An acoustic head of 3.5 kg stands on two upright rods beside the hard hat of a seabed instrument, with its centre of mass 75 mm outside the rods, so that it leans outward; this part stays it to the hat, against a pull of about 30 N at 2 g. With the centre of the hat's top as datum and x toward the head, there is a steel strap 10 mm high and 28 mm wide across the top, with M5 threads at y = ±16 mm, and the head's plastic block has a ridge from x = 236 to 258 mm, 36 mm below the datum, with an M6 thread at x = 247 mm. The hat's rim lies 152 mm out and must not be touched. Thirty a year, for use in sea water.

The pull is small and the two seats lie 46 mm apart in height, so a cranked strip is enough. It runs level over the hat to x = 148 mm, slopes down past the rim and ends flat on the ridge. Two bends in 316 sheet, 2 mm thick, make it from one laser-cut blank.

The strip is 28 mm wide. At the strap it widens to a disc 54 mm across, which takes both M5 screws with about 8 mm of edge and keeps the strip from turning. Screw holes are 5.5 and 6.6 mm. Two more 6.6 mm holes lie at x = 55 and 90 mm.

If one end takes all the bending from the crank, it is 30 × 46 = 1.4 N·m. At a 6.6 mm hole that gives 1,400 / (21.4 × 2² / 6) ≈ 100 MPa, half the yield.

CAD program (build123d, mm):

```python
"""Head bracket. Stays the head block against the crown strap."""

from build123d import *

BASE_T = 12
SHELL_H = 231
EQUATOR = BASE_T + SHELL_H
BLOCK_X0 = 236
BLOCK_X1 = 396
BLOCK_T = 30
BLOCK_Z = 386
RIDGE_W = 22
RIDGE_H = 22
RIDGE_TOP = BLOCK_Z + BLOCK_T + RIDGE_H
STRAP_T = 10
STRAP_SCREW_Y = 16
STRIP_T = 2
STAY_W, STAY_EYE, STAY_KNEE, STAY_HEEL, STAY_HOLES = 28, 54, 148, 228, (55, 90)
CROWN_TOP = EQUATOR + SHELL_H
CLEAR = {3: 3.4, 4: 4.5, 5: 5.5, 6: 6.6, 8: 9, 10: 11}


def bent_section(plane, line, t):
    """The section of a strip that is bent along a middle line, with an inside radius of one thickness."""
    with BuildSketch(plane) as section:
        with BuildLine():
            FilletPolyline(*line, radius=1.5 * t)
            offset(amount=t / 2, side=Side.LEFT, closed=True)
        make_face()
        with BuildLine():
            FilletPolyline(*line, radius=1.5 * t)
            offset(amount=t / 2, side=Side.RIGHT, closed=True)
        make_face()
    return section.sketch


STAY_SCREW_X = BLOCK_X0 + RIDGE_W / 2
STAY_LINE = [(x, z + STRIP_T / 2) for x, z in ((-STAY_EYE, STRAP_T), (STAY_KNEE, STRAP_T), (STAY_HEEL, RIDGE_TOP - CROWN_TOP), (BLOCK_X0 + RIDGE_W, RIDGE_TOP - CROWN_TOP))]

with BuildPart() as stay:
    extrude(bent_section(Plane.XZ, STAY_LINE, STRIP_T), STAY_EYE, both=True)
    with BuildSketch():
        Circle(STAY_EYE / 2)
        Rectangle(BLOCK_X1, STAY_W, align=(Align.MIN, Align.CENTER))
        with GridLocations(0, 2 * STRAP_SCREW_Y, 1, 2):
            Circle(CLEAR[5] / 2, mode=Mode.SUBTRACT)
        with Locations(*[(x, 0) for x in (STAY_SCREW_X, *STAY_HOLES)]):
            Circle(CLEAR[6] / 2, mode=Mode.SUBTRACT)
    extrude(amount=SHELL_H, both=True, mode=Mode.INTERSECT)

result = stay.part
```
